Inside a robot's wrist this shaft takes 0.6 N m at up to 6,000 rpm from a belt pulley to a mitre gear. Distances run along it from the point where the gear's axis crosses its mate's: the gear has an 8 mm bore and ends at 20 mm, two 8 × 16 × 5 ball bearings lie at 25.5 to 30.5 and 45 to 50 mm, and the pulley, also of 8 mm bore, lies at 51 to 64 mm, with loose rings filling the gaps from 20 to 25.5 and 50 to 51. Gear and pulley have keyways for 2 × 2 × 8 mm keys, and are held along the shaft by M3 set screws that press on these keys at 16 and 57.5 mm, the first 7 mm are kept free for the mating gear, a cover stands at 65 mm, and 400 shafts are needed a year.

Strength is no issue: across a key seat 6.8 mm of the shaft remain, and 16 × 610 / (π × 6.8³) is about 10 MPa of twist. Bending is more: the gear's teeth mesh 8.6 mm along the shaft and at the same radius, so they push with 610 / 8.6 = 71 N, 19.4 mm from the middle of the nearer bearing, and 32 × 71 × 19.4 / (π × 7.97³) is about 28 MPa. Even at a sharp shoulder, C45 bears some 100 MPa of that turn after turn. The bores fix the diameter, so the work lies in placing things along the shaft.

It runs from 8 to 64 mm, clear of the mating shaft and of the cover. Between the bearings it keeps a Ø10 collar, from 30.5 to 45 mm, whose two shoulders hold the inner rings apart without touching the outer ones. Bearings, rings, gear and pulley slide on from the ends.

C45 bar is turned in a collet, then the two key seats are milled in line, centred at 15 and 57.5 mm, and the shaft is blackened. The journals are 7.97 mm. That slides through the bearings, which are held with a retaining compound, since a press fit could pinch such thin rings.

The model, in build123d:

```python
"""Cross shaft."""

import math
from typing import NamedTuple
from build123d import *

class Ring(NamedTuple):
    """A bolt circle."""
    pcd: float
    count: int
    screw: int
    start: float = 0

    @property
    def spots(self):
        return [polar(self.pcd / 2, self.start + k * 360 / self.count) for k in range(self.count)]


class Belt(NamedTuple):
    """A toothed belt's profile. Cord: from the pulley's rim out to the pitch line."""
    pitch: float
    width: float
    back: float
    cord: float
    groove: float


class CupReducer(NamedTuple):
    """A strain wave unit with a cup flexspline. Pairs are diameter and height above the flange's input face."""
    flange: tuple
    bearing: tuple
    output: tuple
    spigot: tuple
    cup: tuple
    bolts: Ring
    output_bolts: Ring
    thread: float
    pilot: float
    ratio: int
    grams: tuple  # circular spline, rollers, flexspline, wave generator
    snout: tuple = ()  # the housing of the input shaft's bearings, on units that have their own shaft
    shaft: tuple = ()
    motor_bolts: Ring = None  # tapped in the input face, on units that run on the motor's shaft


def polar(radius, angle, centre=(0, 0)):
    return centre[0] + radius * math.cos(math.radians(angle)), centre[1] + radius * math.sin(math.radians(angle))


def front(x, z=0, y=0):
    return Plane((x, y, z), (0, 1, 0), (1, 0, 0))


SLIP = 0.03  # a bearing's play in its H7 seat and on its journal, drawn off the inner of the two; a press fit would pinch rings so thin
B_UNIT = CupReducer((74, 4), (62, 23.5), (44, 26.5), (62, 0), (43, 18), Ring(68, 8, 3), Ring(26, 6, 4), 7, 12, 80, (380, 5, 110, 65), (22, 0), (8, -14))  # a reducer across the wrist; only its flange's thickness, 4, counts here: the flange of the piece that holds this shaft's bearings is as thick
SMALL_KEY = (2, 8)
WRIST_BELT = Belt(3, 9, 1.2, 0.38, 0.95)
PULLEY_MARGIN = 2
PULLEY_LIFT = 5
FORK_FLOOR = 46
WRIST_BEARING_Y = 25.5
SHAFT_BEARING = (8, 16, 5)
CROSS_SHAFT_D, CROSS_SHAFT_ENDS = 8, (8, 64)
MITRE_SCREW = 16


def broken(points):
    """A section's corners, with each (r, z, chamfer) replaced by the two ends of its chamfer."""
    out = []
    for before, point, after in zip(points[-1:] + points[:-1], points, points[1:] + points[:1]):
        if len(point) == 2 or not point[2]:
            out.append(tuple(point[:2]))
            continue
        for other in (before, after):
            share = point[2] / math.dist(point[:2], other[:2])
            out.append((point[0] + (other[0] - point[0]) * share, point[1] + (other[1] - point[1]) * share))
    return out


def outline(points, plane=Plane.XY):
    """A polygon; a corner given as (u, v, radius) is rounded."""
    turning = sum(a[0] * b[1] - a[1] * b[0] for a, b in zip(points, points[1:] + points[:1]))
    with BuildSketch(plane) as sketch:
        Polygon(*[p[:2] for p in (points if turning > 0 else points[::-1])], align=None)
        for u, v, radius in (p for p in points if len(p) == 3):
            fillet(sketch.vertices().sort_by_distance((u, v, 0))[0], radius)
    return sketch.sketch


def turned(section, plane=Plane.XY, mode=Mode.ADD):
    """Revolves a half section [(r, z), ...] about the plane's normal."""
    revolve(outline(broken(section), Plane(plane.origin, plane.x_dir, -plane.y_dir)), Axis(plane.origin, plane.z_dir), mode=mode)


B_UNIT_Y = FORK_FLOOR + B_UNIT.flange[1]


def key_top(d, width):
    return d / 2 + 0.4 * width


def parallel_key(d, size, z, mode=Mode.ADD):
    """A DIN 6885 A key toward +X on a shaft along Z, or its seat."""
    with BuildSketch(front(key_top(d, size[0]), z)) as sketch:
        SlotOverall(size[1], size[0], rotation=90)
    extrude(sketch.sketch, -size[0], mode=mode)


def pulley_width(belt):
    return belt.width + 2 * PULLEY_MARGIN


SHAFT_JOURNAL_R = (CROSS_SHAFT_D - SLIP) / 2
CROSS_SHAFT_SECTION = [
    (0, CROSS_SHAFT_ENDS[0]), (SHAFT_JOURNAL_R, CROSS_SHAFT_ENDS[0], 0.4), (SHAFT_JOURNAL_R, WRIST_BEARING_Y + SHAFT_BEARING[2]), (CROSS_SHAFT_D / 2 + 1, WRIST_BEARING_Y + SHAFT_BEARING[2]),
    (CROSS_SHAFT_D / 2 + 1, B_UNIT_Y - SHAFT_BEARING[2]), (SHAFT_JOURNAL_R, B_UNIT_Y - SHAFT_BEARING[2]), (SHAFT_JOURNAL_R, CROSS_SHAFT_ENDS[1], 0.4), (0, CROSS_SHAFT_ENDS[1]),
]
CROSS_SHAFT_KEYS = [MITRE_SCREW - 1, FORK_FLOOR + PULLEY_LIFT + pulley_width(WRIST_BELT) / 2]

with BuildPart() as shaft:
    turned(CROSS_SHAFT_SECTION)
    for z in CROSS_SHAFT_KEYS:
        parallel_key(CROSS_SHAFT_D, SMALL_KEY, z, Mode.SUBTRACT)

result = shaft.part
```
